- Winds a cable on its outside and houses the spring that drives it.
- Datum: the axis and the middle plane.
- Cable: 2.4 mm wire rope with a 6.4 mm swaged ball. At least 2.134 m must wind in within 5.5 turns, one layer deep, centred on the middle plane. A sheave on that plane takes the cable 107 mm from where it leaves the drum. The ball is fitted from outside.
- Spring: 47 mm wide, 58.7 mm outer radius, up to 13.4 N m. It pulls on a 4 mm pin at a radius of 55.5 mm, held at both ends. Its outer coil ends in an eye round the pin; for 26° beyond the pin, the next coil stays within a radius of 52.4 mm.
- Bearing at each end: a bush 14 mm across, 8 mm long under its flange.
- A separate lid closes one end with four 2.5 mm screws.
- Supports stand 27.5 mm each side of the middle plane; a hood clears a radius of 67 mm.
- A 5 mm rod at a radius of 65.4 mm must be able to lock the drum.
- Wet, -20 to 60 °C.
- Yearly number: 3,000.

The spring sets the smallest size. Its 58.7 mm radius plus a wall puts the cable at 63 mm, or 396 mm a turn, so 5.5 turns wind in about 2.18 m.

A cup with groove, hub and lugs in one piece suits injection moulding, in PA6-GF30. The bore has 0.5° of draft, and about 2.5 mm of wall remains under the groove. Slides form the outside.

The groove has a 2.8 mm pitch and lays the wraps side by side. The ball enters through a 6.8 mm keyhole, and a ramp leads the rope up into the groove. Inside, the ball bears on a rib that stands 6 mm in from the bore, 4.4 mm thick and 22 mm high, so the thin barrel doesn't carry it alone.

The hub's seat is 13.9 mm. The 0.1 mm press strains it by about 0.7%. Four notches of 5.3 mm in the rim take the locking rod and a hook spanner. Four lugs with 2 mm pilot holes take the lid's screws.

The part in CadQuery (millimetres):

```python
"""Drum. A helical groove lays the rope. Its ball goes in from outside, through a keyhole that ramps up into the groove."""

from math import radians, tan
import cadquery as cq

DRUM_BUSH = (12.07, 14, 9, 20, 1)  # metal-backed, so that it neither swells in the wet nor outgrows its nylon hub
DRAFT = 1
ARBOR_D = 25
WIND_R, FLANGE_R, BARREL_R, BORE_R, DRUM_GAP, DRUM_T, DRUM_DRAFT = 63, 65.3, 62.7, 59, 48, 2.3, 0.5
HUB_D, SEAT_D, SPIGOT_L, LUG_R, LUG_D, LUG_L, PILOT_D = 17.5, 13.9, 0.8, 62.3, 6, 7.5, 2
LOCK_R = 65.4
LOCK_D = 5.3
GROOVE_D, WRAP_PITCH, WRAP_START = 2.5, 2.8, -8.3  # the wraps lie evenly about the sheave's plane, within about 4 degrees of their groove
RAMP_AT, RAMP_R, RAMP_ANGLE, RAMP_TILT, BALL_D, KEYHOLE_Y, RIB = 12, 12.5, 70, 3, 6.4, -7.5, (7, 4.4, 22)  # the rope's anchor
STRIP_T = 1
HOOK_ANGLE = 165
CURL_R = 2.75
DOWEL_D = 4
DOWEL_ANGLE = -18
FIRST_R, HALF_TURNS, OPEN_HALVES, SPREAD = (ARBOR_D + STRIP_T) / 2 + 0.05, 48, 20, (7.2, 13.1)
EYE_GAP = 0.3  # between the spring's outer eye and the drum's bore
SPRING_RADII = [*(FIRST_R + 0.68 * i + SPREAD[i % 2] * min(i / OPEN_HALVES, 1) for i in range(HALF_TURNS)), BORE_R - EYE_GAP - STRIP_T / 2]  # at each half turn, cable fully in
HUB_L = DRUM_BUSH[2] - DRUM_BUSH[4]
MOUTH_Z = DRUM_GAP / 2 + SPIGOT_L
MOUTH_R = BORE_R + (DRUM_GAP + SPIGOT_L) * tan(radians(DRUM_DRAFT))
DOWEL_AT = (
    cq.Location((0, 0, 0), (0, 0, 1), DOWEL_ANGLE)
    * cq.Location((SPRING_RADII[-1] - CURL_R, CURL_R - (DOWEL_D + STRIP_T) / 2, 0))
).toTuple()[0][:2]  # it bears in the bottom of the spring's eye
ARBOR_ANGLE = -90
DRUM_ANGLE = ARBOR_ANGLE + HOOK_ANGLE - 90 - DOWEL_ANGLE
DRUM_TURN = 5 * 360 + 180 - DRUM_ANGLE - RAMP_AT  # until the last wrap is off
WRAPS = DRUM_TURN / 360
FIRST_WRAP = cq.Location((0, 0, WRAP_START), (0, 0, 1), RAMP_AT)  # in the drum's frame
RAMP = FIRST_WRAP * cq.Location((WIND_R - RAMP_R, 0, 0), (1, 0, 0), RAMP_TILT)  # the middle of the rope's bend down to its ball
RAMP_END = RAMP * cq.Location((0, 0, 0), (0, 0, 1), -RAMP_ANGLE)
BALL_AT = (RAMP_END * cq.Location((RAMP_R, 0, 0))).toTuple()[0]


def circles_at(part, z, smallest, largest):
    return part.edges("%CIRCLE").filter(lambda e: abs(e.Center().z - z) < 0.01 and smallest < e.radius() < largest)


def drum_side():
    """An end wall with the bush's hub, the notches for hook spanner and locking rod, and the hole for the spring's pin."""
    part = (
        cq.Workplane("XY", origin=(0, 0, -DRUM_GAP / 2))
        .circle(FLANGE_R)
        .extrude(-DRUM_T)
        .polarArray(LOCK_R, 45, 360, 4)
        .circle(LOCK_D / 2)
        .cutBlind(-DRUM_T)
        .pushPoints([DOWEL_AT])
        .circle((DOWEL_D - 0.05) / 2)
        .cutBlind(-DRUM_T)
        .moveTo(0, 0)
        .circle(HUB_D / 2)
        .extrude(HUB_L - DRUM_T, taper=DRAFT)
    )
    part = circles_at(part, -DRUM_GAP / 2, SEAT_D / 2, HUB_D).fillet(0.4)
    return part.faces(">Z").workplane().hole(SEAT_D)


def drum_bore():
    return cq.Workplane(obj=cq.Solid.makeCone(BORE_R, MOUTH_R, DRUM_GAP + SPIGOT_L, cq.Vector(0, 0, -DRUM_GAP / 2), cq.Vector(0, 0, 1)))


def drum_blank():
    """The cup, with lugs for the lid's screws and the rib that the rope's ball bears on."""
    lug_places = cq.Workplane("XY", origin=(0, 0, MOUTH_Z)).polarArray(LUG_R, 0, 360, 4)
    lugs = lug_places.circle(LUG_D / 2).extrude(-(LUG_L + LUG_D / 2)).edges("<Z").fillet(LUG_D / 2 - 0.2)
    part = (
        cq.Workplane("XY", origin=(0, 0, -DRUM_GAP / 2))
        .circle(BARREL_R)
        .extrude(DRUM_GAP + SPIGOT_L)
        .union(lugs)
        .cut(drum_bore())
        .union(drum_side())
    )
    part = circles_at(part, -DRUM_GAP / 2, BORE_R - 1, BORE_R + 1).fillet(0.5)
    rib = (
        cq.Workplane("XY", origin=(BORE_R + 1 - RIB[0] / 2, BALL_D / 2 - 0.3 + RIB[1] / 2, -DRUM_GAP / 2))
        .placeSketch(cq.Sketch().rect(*RIB[:2]).vertices().fillet(0.8))
        .extrude(RIB[2], taper=DRAFT)
    )
    pilots = (
        cq.Workplane("XY", origin=(0, 0, MOUTH_Z))
        .polarArray(LUG_R, 0, 360, 4)
        .circle(PILOT_D / 2)
        .extrude(-LUG_L)
    )
    return part.union(rib).cut(pilots)


def wraps(diameter, turns):
    """A round section wound along the rope's helix."""
    helix = cq.Wire.makeHelix(WRAP_PITCH, turns * WRAP_PITCH, WIND_R)
    part = cq.Workplane("XZ", origin=(WIND_R, 0, 0)).circle(diameter / 2).sweep(helix, isFrenet=True)
    return cq.Workplane(obj=part.val().moved(FIRST_WRAP))


groove, half = wraps(GROOVE_D, 1), GROOVE_D / 2 + 0.05
ramp = (
    cq.Workplane("XZ")
    .polyline([(RAMP_R - half, -half), (RAMP_R + 9, -half - 0.5), (RAMP_R + 9, half + 0.5), (RAMP_R - half, half)])
    .close()
    .revolve(RAMP_ANGLE + 1, (0, 0, 0), (0, 1, 0))
)
keyhole = (
    cq.Workplane("YZ", origin=(BALL_AT[0], KEYHOLE_Y, BALL_AT[2]))
    .circle(BALL_D / 2 + 0.2)
    .extrude(10, taper=-DRAFT)
)

part = drum_blank()
for turn in range(int(WRAPS) + 1):
    part = part.cut(groove.translate((0, 0, turn * WRAP_PITCH)))
part = part.cut(cq.Workplane(obj=ramp.val().moved(RAMP_END))).cut(keyhole)

result = part
```
